Four keys on the front of a microscope stand work the objective turret and the iris. Each needs a cap that the finger presses. Heights are from the face of the circuit board.

- The caps sit on tactile switches with round stems of 3.5 mm and a stroke of 0.3 mm. The stems end at 12 mm in the lower row and at 8.5 in the upper.
- A moulded cover lies in front, with a 15.8 mm hole for each key. Its inside crosses the keys' axes at 15.2 mm (lower) and 11.9 (upper), its outside at 18.1 and 14.8. It slopes by 21° to them.
- One design should fit both rows.
- It must not come off in use, nor jam in the hole.
- The cover is fitted last, from the front. It is wiped with alcohol.
- 2,400 a year, four a stand.

Stem and cover lie 3.5 and 3.3 mm lower in the upper row, so one cap length serves both. At 13 mm long, with the stem 3 mm deep in it, the cap stands nearly 4 mm out of the cover at its middle. Because the cover slopes, it is only 0.8 to 1.1 mm at the high side of the hole, still more than the 0.3 mm stroke.

The cap is 15 mm across, which leaves 0.4 mm all round for the scatter of board and cover.

Four crush ribs in the socket grip the stem, so the fit does not depend on the moulding's exact size. Should they let go, a flange of 17.4 mm meets the cover's inside after 1.3 to 1.5 mm, before the cap is off its 3 mm of stem.

It is moulded in ABS as a hollow cup with a wall of 1.5 mm and a top of 1.8, round a central tube for the stem. The sides taper slightly toward the front for release. The gate is on the flange, where the cover hides its mark.

The model, in build123d:

```python
"""Button. Four crush ribs steady it on the stem of a key switch; the flange meets the cover before it could come off.
z = 0 is the cap's open back, 9 mm from the board's face in the lower row and 5.5 in the upper; z runs toward the finger."""

from math import cos, radians, sin
from build123d import *

X, Y, Z = Vector(1, 0, 0), Vector(0, 1, 0), Vector(0, 0, 1)


def polar(r, angle, *z):
    return (r * cos(radians(angle)), r * sin(radians(angle)), *z)


BUTTON_D = 15
BUTTON_L = 13
BUTTON_FLANGE_D = 17.4


def stand(at, along=Z, x_dir=None):
    """The place whose z runs along a direction."""
    return Location(Plane(origin=at, z_dir=along, x_dir=x_dir or (Y if abs(Vector(along).X) > 0.99 else X - Vector(along) * Vector(along).X)))


def outline(points):
    """A closed outline: (u, v) is a corner, (u, v, r) a rounded one, and (u, v, "arc") a point on an arc between its neighbours."""
    corner = lambda k: points[k % len(points)][:2]
    edges = [Edge.make_three_point_arc(corner(k - 1), corner(k), corner(k + 1)) if p[-1] == "arc" else Edge.make_line(corner(k), corner(k + 1))
             for k, p in enumerate(points) if points[(k + 1) % len(points)][-1] != "arc"]
    with BuildSketch() as sketch:
        add(Face(Wire(edges)))
        for u, v, r in (p for p in points if len(p) == 3 and p[2] not in ("arc", 0)):
            fillet(sketch.vertices().sort_by_distance((u, v, 0))[0], r)
    return sketch.sketch


def turned(profile, mode=Mode.ADD):
    """Revolves (r, z) points about z."""
    revolve(Plane.XZ * outline(profile), Axis.Z, mode=mode)


def cones(places, along, d0, d1, length, mode=Mode.ADD):
    with Locations(*[stand(p, along) for p in places]):
        Cone(d0 / 2, d1 / 2, length, align=(Align.CENTER, Align.CENTER, Align.MIN), mode=mode)


r, roof, socket = BUTTON_D / 2, BUTTON_L - 1.8, 3
with BuildPart() as part:
    turned([(0, roof), (1.1, roof), (1.25, socket), (1.85, socket), (1.85, 0.3), (2, 0), (2.7, 0), (2.85, roof, 0.5), (r - 1.8, roof, 0.5), (r - 1.5, 0),
            (BUTTON_FLANGE_D / 2, 0), (BUTTON_FLANGE_D / 2, 1.2), (r, 1.2, 0.3), (r - 0.25, BUTTON_L, 1.5), (0, BUTTON_L)])
    cones([polar(2.1, angle, 0.4) for angle in range(0, 360, 90)], Z, 0.72, 0.79, socket - 0.4)

result = part.part
```
